- One of two uprights that carry a sensor beam above a field robot.
- Datum: the axis of the lower frame tube. A second tube lies 150 mm above it.
- At each tube a clamp block, 40 mm wide and 84 mm high, bears on the post. Its M8 screws lie on the post's centre line, 31 mm above and below the tube's axis.
- A 40 × 40 mm beam rests on the top end, with its underside at 1275 mm. A corner bracket takes one M8 screw 55 mm below that.
- Sensor joints with an M8 screw sit at 264 and 559 mm, and must be movable in height.
- Load at the top: about 4.5 kg, and 25 N sideways in an emergency stop.
- Crop passes below −328 mm. Rain and sun.
- 6 a year.

Everything here fastens with M8 on a centre line, and some of it has to move. A 40 mm slotted profile in 6063-T6 does that with slot nuts and no drilling: the post is one saw cut at each end.

It is 1356 mm long. The top end meets the beam at 1275 mm; the lower end lies at −81 mm, 39 mm below the lower clamp block and well above the crop.

Stiffness matters more than strength, because the beam carries sensors. Above the upper clamp 1083 mm stand free. With a second moment of about 140,000 mm⁴, 25 N bends the top by 25 × 1083³ / (3 × 70,000 × 140,000) = 1.1 mm, even without help from the other post. The stress is about 4 MPa.

The core hole stays untapped, since the corner bracket holds the beam.

The part in CadQuery (millimetres):

```python
"""Post, along z about its middle, which lies 597 mm above the lower tube's axis.

BEAM_Z and POST_Z are heights from the ground, 578 mm below that axis.
"""

import cadquery as cq

SLOTS = {30: (2.2, 8.25, 5, 9), 40: (4.3, 10, 7.5, 12.2)}  # slot 8 profiles: lip, half width, shoulder, depth
PROFILE = 40
CORE = 6.8
BEAM_Z = 1853
POST_Z = 497


def profile_section(size):
    """The outline of a slotted profile."""
    lip, half, shoulder, depth = SLOTS[size]
    a = size / 2
    side = [(a, 4.1), (a - lip, 4.1), (a - lip, half), (a - shoulder, half), (a - depth, half + shoulder - depth)]
    quarter = [*((x, -y) for x, y in side), *side[::-1], (a, a - 1), (a - 1, a)]
    points = []
    for _ in range(4):
        points += quarter
        quarter = [(-y, x) for x, y in quarter]
    return points


size = PROFILE
length = BEAM_Z - POST_Z

result = (
    cq.Workplane("XY", origin=(0, 0, -length / 2))
    .polyline(profile_section(size))
    .close()
    .extrude(length)
    .faces(">Z")
    .workplane(origin=(0, 0, 0))
    .hole(CORE)
)
```
